A flat steel latch swings 30 degrees under a plastic boss, and this part is its pivot. The datum is the boss's end face, 8.5 mm across, with a 3.96 mm hole 14.3 mm deep in glass-filled polypropylene. The latch is 1.2 mm thick there, has a 6.2 mm hole and lies against the face. Below it comes a disc spring, 12.5 x 6.2 x 0.35 mm, which must be held at a height of 0.55 mm, where it gives 125 N. The part has to centre both and keep that height through years of use and washing at 70 °C. It is fitted from below and never removed. With four in each product, 120,000 a year are needed.

The spring's force depends on tenths of a millimetre, so its height should be set by steel and not by how far something is pushed into plastic. A 6 mm shoulder, 1.75 mm long, does this: 1.2 for the latch plus 0.55 for the spring. Its end bears on the boss, and it centres both pieces.

Below the shoulder a head 9 mm across and 2 mm thick carries the spring's inner rim. Above it a 4 mm shank, 11 mm long, goes into the hole. The shank is knurled and set in hot, so the plastic flows into the knurl. The press needs a depth stop, or the hot shoulder would sink into the boss, and it holds the pin there until the plastic is firm, or the spring would push it back out. The steady pull is 125 N over 138 mm², or 0.9 MPa, low enough for warm polypropylene.

The pin is 304 stainless, cold headed from wire, and the knurl is rolled. A narrowed tip leads it into the hole.

The part in FreeCAD (millimetres):

```python
"""Pivot pin, tip up. The spring is put on first: the steel shoulder centres it, and sets its height.

z = 0 is the head's upper face, on which the spring sits; the boss's end face is at z = 1.75.
The shank's diamond knurl, 4.3 across, isn't drawn.
"""

import FreeCAD as App
import Part
from FreeCAD import Vector

LATCH_T = 1.2
PIVOT_D = 6
SPRING_GAP = 0.55
PIN_D = 4
PIN_L = 11
PIN_HEAD_D = 9
PIN_HEAD = 2
PIN_EDGE = 0.6
PIN_SHOULDER = SPRING_GAP + LATCH_T
PIN_TIP = PIN_SHOULDER + PIN_L
PIN_SHANK = [(PIVOT_D / 2, 0), (PIVOT_D / 2, PIN_SHOULDER), (PIN_D / 2, PIN_SHOULDER), (PIN_D / 2, PIN_TIP - 1), (PIN_D / 2 - 0.3, PIN_TIP), (0, PIN_TIP)]


profile = [(0, -PIN_HEAD), (PIN_HEAD_D / 2, -PIN_HEAD), (PIN_HEAD_D / 2, 0), *PIN_SHANK, (0, -PIN_HEAD)]
face = Part.Face(Part.makePolygon([Vector(x, 0, z) for x, z in profile]))
pin = face.revolve(Vector(0, 0, 0), Vector(0, 0, 1), 360)
result = pin.makeFillet(PIN_EDGE, [e for e in pin.Edges if e.BoundBox.ZMax < -PIN_HEAD + 0.01])

Part.show(result)
```
